We need the fixed fin for a survey drone's tail. Heights are above the tailplane's chord plane, and distances are ahead of the rudder's hinge line.

The fin is glued to a foam fairing whose top slopes from 35 mm high at 176 mm ahead to 18 mm high at the hinge line. The fuselage's deck ends 176 mm ahead, 54 mm high there, and the fin's foot carries on its lines after a 0.5 mm gap. A 6 mm carbon rod, 35 mm ahead, starts at 6 mm, which is 15 mm deep in the fairing, and rises to 202 mm. The rudder fills the space behind the hinge line from 19 to 257 mm, on pin hinges at 63 and 190 mm, each needing a 3 mm slot about 15 mm deep. Its servo, 23 x 12 x 23 mm with lugs 32 mm across, goes in the right side: upright shaft 58 mm ahead, arm at 86 mm high, lead from below at 64 mm ahead.

Expect about 9 N of side load in cruise at 20 m/s. The top may not pass 350 mm. Yearly need: 500.

Side load is small: 9 N acting about 115 mm above the joint is 1.0 N m. The carbon rod would bear it at about 50 MPa and stiffens the fin, but it can't hand it on to the fairing: only 15 mm deep there, it would press the foam with about 3 MPa, some ten times what foam stands. The glued foot carries it instead. Reckoned as a strip 175 x 40 mm, which is less than its mean width, it sees about 0.02 MPa, so the glue must cover the whole foot. The fin itself can then be moulded EPO bead foam, with a hole for the rod drawn from below.

The section is symmetric and, above the flared foot, up to 21 mm thick. That depth is chosen for the servo: its pocket opens on the right and still leaves more than 8 mm of foam on the left. Recesses of the same depth take its lugs and arm, and a 3 mm groove leads its wire down.

The leading edge sweeps back to a top just under 300 mm above the tailplane's chord plane. At the foot the sides flare out to blend into the deck. The lower edge is kept 3 mm thick there, because beads don't fill a feather edge.

The rear face stands 0.8 mm ahead of the hinge line. Above the rudder the fin runs on aft and covers its upper end. The mould parts on the centre plane.

The model, in build123d:

```python
"""Fin. x points left, y aft and z up; the tailplane's chord plane is z = 98 and the rudder's hinge line y = 821."""

import functools
import math
from build123d import *

ADD, CUT, KEEP = Mode.ADD, Mode.SUBTRACT, Mode.INTERSECT
ON_BASE = (Align.CENTER, Align.CENTER, Align.MIN)
SIDES = (1, -1)  # left, right
DRAFT = 1.5
SEAM = 0.5  # gap between the fin's foot and the fuselage in front
GLUE = 0.1
NOSE_Y = -330
TAIL_Y = 890
HULL = [(NOSE_Y, 33, 50, 116, 2, 2), (-300, 49, 34, 132, 2.1, 2.3), (-250, 66, 23, 151, 2.2, 2.9), (-170, 79, 17, 171, 2.3, 3.8),
        (-70, 85, 12, 185, 2.3, 4.4), (50, 89, 6, 192, 2.2, 4.5), (200, 90, 6, 190, 2.2, 4.5), (260, 89, 6, 187, 2.2, 4.5),
        (370, 85, 13, 180, 2.2, 4.4), (500, 77, 20, 169, 2.2, 4.1), (645, 62, 25, 152, 2.2, 3.6), (780, 42, 36, 119, 2.2, 3),
        (835, 30, 48, 104, 2.1, 2.5), (TAIL_Y, 15, 67, 97, 2, 2)]
LAND = 3
TAIL_FRONT, SEAT_Z, SEAT_END, SEAT_CORNER, STAB_Z, TAIL_HINGE = 645, 86, 834, 12, 98, 821
FIN = [(100, 600, 877, 16, 66), (120, 604, 877, 17, 54), (140, 620, 877, 18, 27), (156, 647, 877, 19, 11), (172, 668, 877, 20, 3), (190, 681, 876, 20, 0),
       (296, 726, 876, 18, 0), (364, 753, 875, 15, 0), (383, 760, 875, 12, 0), (398, 766, 875, 4, 0)]
FIN_TOP = [(745, 350), (766, 398, 20), (835, 391, 150), (885, 381)]
FIN_SEAM = (133, 116)  # its height at the front and at the hinge line
RUDDER_Z, RUDDER_HINGES, RUDDER_HORN = (117, 356), (161, 288), 184
FIN_SPAR = (786, 6, 104, 300)
TAIL_WIRE_Y = 757
HINGE_D = 3
HINGE_L = 15
HINGE_GAP = 0.8
SERVO = (23, 12, 23)
SERVO_AXIS = 6
SERVO_NECK = 5
SERVO_EARS = 32
RUDDER_SERVO = (-5, 763)


def between(rows, at):
    """The row at a station, on curves through the rows that never overshoot them."""
    rates = [[(v - u) / (b[0] - a[0]) for u, v in zip(a, b)] for a, b in zip(rows, rows[1:])]
    slopes = [rates[0], *([2 * p * q / (p + q) if p * q > 0 else 0 for p, q in zip(a, b)] for a, b in zip(rates, rates[1:])), rates[-1]]
    k = min(max(sum(r[0] <= at for r in rows) - 1, 0), len(rows) - 2)
    h = rows[k + 1][0] - rows[k][0]
    t = (at - rows[k][0]) / h
    return [(1 + 2 * t) * (1 - t) ** 2 * a + t * (1 - t) ** 2 * h * p + t * t * (3 - 2 * t) * b + t * t * (t - 1) * h * q
            for a, b, p, q in zip(rows[k], rows[k + 1], slopes[k], slopes[k + 1])]


def even(rows, count):
    return [between(rows, rows[0][0] + (rows[-1][0] - rows[0][0]) * k / (count - 1)) for k in range(count)]


def curve(points, tangents=None):
    return Edge.make_spline([Vector(p) for p in points], tangents and [Vector(t) for t in tangents], parameters=list(range(len(points))), scale=False)


def hull_section(y, half, belly, deck, above, below, whole=False, grow=0.0):
    """A frame of the fuselage; deck and belly lean away from the centre seam by the draft."""
    lean, mid, steps = math.tan(math.radians(DRAFT)), (belly + deck) / 2, 16
    points = []
    for k in range(steps + 1):
        s, c = math.sin(math.pi * k / steps), math.cos(math.pi * k / steps)
        n = above if c > 0 else below
        r = (abs(s) ** n + abs(c) ** n) ** (-1 / n)
        x = round((half + grow) * r * s, 9)
        points.append((x, y, mid + (deck - mid + grow - lean * x) * r * c))
    run = (half + grow) * math.pi / steps
    edges = [curve([(s * x, y, z) for x, y, z in points], [(s * run, 0, -lean * run), (-s * run, 0, -lean * run)]) for s in SIDES[:1 + whole]]
    return Face(Wire(edges if whole else [*edges, Edge.make_line(points[-1], points[0])]))


def tail_section(station, lead, trail, thick, flare, upright=False):
    """Symmetric aerofoil; the flare widens it ahead of the hinge line only."""
    def half(f):
        bump = math.sin(math.pi * min(f / 0.8, 1) ** 0.75) ** 2
        return 5 * thick * (0.2969 * f ** 0.5 - 0.126 * f - 0.3516 * f ** 2 + 0.2843 * f ** 3 - 0.1036 * f ** 4) + f * LAND / 2 + bump * flare / 2
    shares = [(k / 11) ** 2 for k in range(12)]
    spot = lambda f, h: (h, lead + f * (trail - lead), station) if upright else (station, lead + f * (trail - lead), STAB_Z + h)
    faces = [[spot(f, s * half(f)) for f in shares] for s in SIDES]
    return Face(Wire([curve(faces[0]), Edge.make_line(faces[0][-1], faces[1][-1]), curve(faces[1])]))


def outline(points, plane=Plane.XY, grow=0.0):
    """A polygon on a plane; a third number rounds that corner."""
    with BuildSketch() as sketch:
        with BuildLine():
            Polyline([p[:2] for p in points], close=True)
        make_face()
        for p in points:
            if len(p) > 2:
                fillet(sketch.vertices().sort_by_distance((*p[:2], 0))[0], p[2])
        if grow:
            offset(amount=grow)
    face = sketch.sketch.face()
    return plane * (face if face.normal_at().Z > 0 else -face)


def span(middle, size):
    return middle - size / 2, middle + size / 2


def block(xs, ys, zs, mode=ADD):
    with Locations((sum(xs) / 2, sum(ys) / 2, sum(zs) / 2)):
        Box(*(abs(b - a) for a, b in (xs, ys, zs)), mode=mode)


def rod(at, way, d, length, mode=ADD, d_end=None):
    with Locations(Plane(at, z_dir=way)):
        if d_end is None:
            Cylinder(d / 2, length, align=ON_BASE, mode=mode)
        else:
            Cone(d / 2, d_end / 2, length, align=ON_BASE, mode=mode)


@functools.cache
def hull(whole=False, grow=0.0):
    return Solid.make_loft([hull_section(*r, whole, grow).outer_wire() for r in even(HULL, 42)])


@functools.cache
def fin_body():
    with BuildPart() as body:
        loft([tail_section(*r, upright=True) for r in even(FIN, 22)])
        extrude(outline([*FIN_TOP, (FIN_TOP[-1][0], 410), (FIN_TOP[0][0], 410)], Plane.YZ), 30, both=True, mode=CUT)
    return body.part


def fin_seam(y):
    return FIN_SEAM[0] + (FIN_SEAM[1] - FIN_SEAM[0]) * (y - TAIL_FRONT) / (TAIL_HINGE - TAIL_FRONT)


def tail_seat(gap=0.0):
    """Side view of the room that the tail unit takes."""
    return outline([(TAIL_FRONT + gap, 420), (TAIL_FRONT + gap, SEAT_Z, SEAT_CORNER), (TAIL_Y if gap else SEAT_END, SEAT_Z), (TAIL_Y if gap else SEAT_END, 420)], Plane.YZ)


@functools.cache
def tail_body():
    with BuildPart() as body:
        block((-80, 80), (TAIL_FRONT - 20, TAIL_HINGE + 10), (STAB_Z, 200))
        add(hull(True), mode=KEEP)
        extrude(body.faces().filter_by(Plane.XY).sort_by(Axis.Z)[0], STAB_Z - SEAT_Z)  # upright under the tailplane
        add(fin_body())
        extrude(tail_seat(SEAM), 110, both=True, mode=KEEP)
    return body.part


def under_fin(gap=0.0):
    y0, y1 = TAIL_FRONT - 10, TAIL_HINGE + 70
    return outline([(y0, 50), (y1, 50), (y1, fin_seam(y1) + gap), (y0, fin_seam(y0) + gap)], Plane.YZ)


x, y = RUDDER_SERVO
with BuildPart() as fin:
    add(tail_body())
    extrude(under_fin(GLUE + LAND), 90, both=True, mode=CUT)
    extrude(fin.faces().filter_by(GeomType.PLANE).sort_by(Axis.Z)[0], LAND, dir=(0, 0, -1))  # beads don't fill a feather edge
    block((-50, 50), (TAIL_HINGE - HINGE_GAP, 900), (50, RUDDER_Z[1]), CUT)
    rod((0, FIN_SPAR[0], FIN_SPAR[2]), (0, 0, 1), FIN_SPAR[1] + GLUE, FIN_SPAR[3] - FIN_SPAR[2], CUT)
    top, floor = RUDDER_HORN - SERVO_NECK, x + SERVO[1] / 2
    middle = y + SERVO_AXIS - SERVO[0] / 2
    block((-40, floor), span(middle, SERVO[0] + 0.6), (top - SERVO[2] - 0.5, RUDDER_HORN + 3), CUT)
    block((-40, floor), span(middle, SERVO_EARS + 0.6), (top - 6.5, top - 3.5), CUT)
    block((-40, floor), span(y, 16), (top, RUDDER_HORN + 3), CUT)
    block((-40, 1.5), span(TAIL_WIRE_Y, 3), (100, top - 10), CUT)  # its lead
    for z in RUDDER_HINGES:
        block((-40, HINGE_D / 2), span(TAIL_HINGE, 2 * HINGE_L + 1), span(z, HINGE_D + GLUE), CUT)

result = fin.part
```
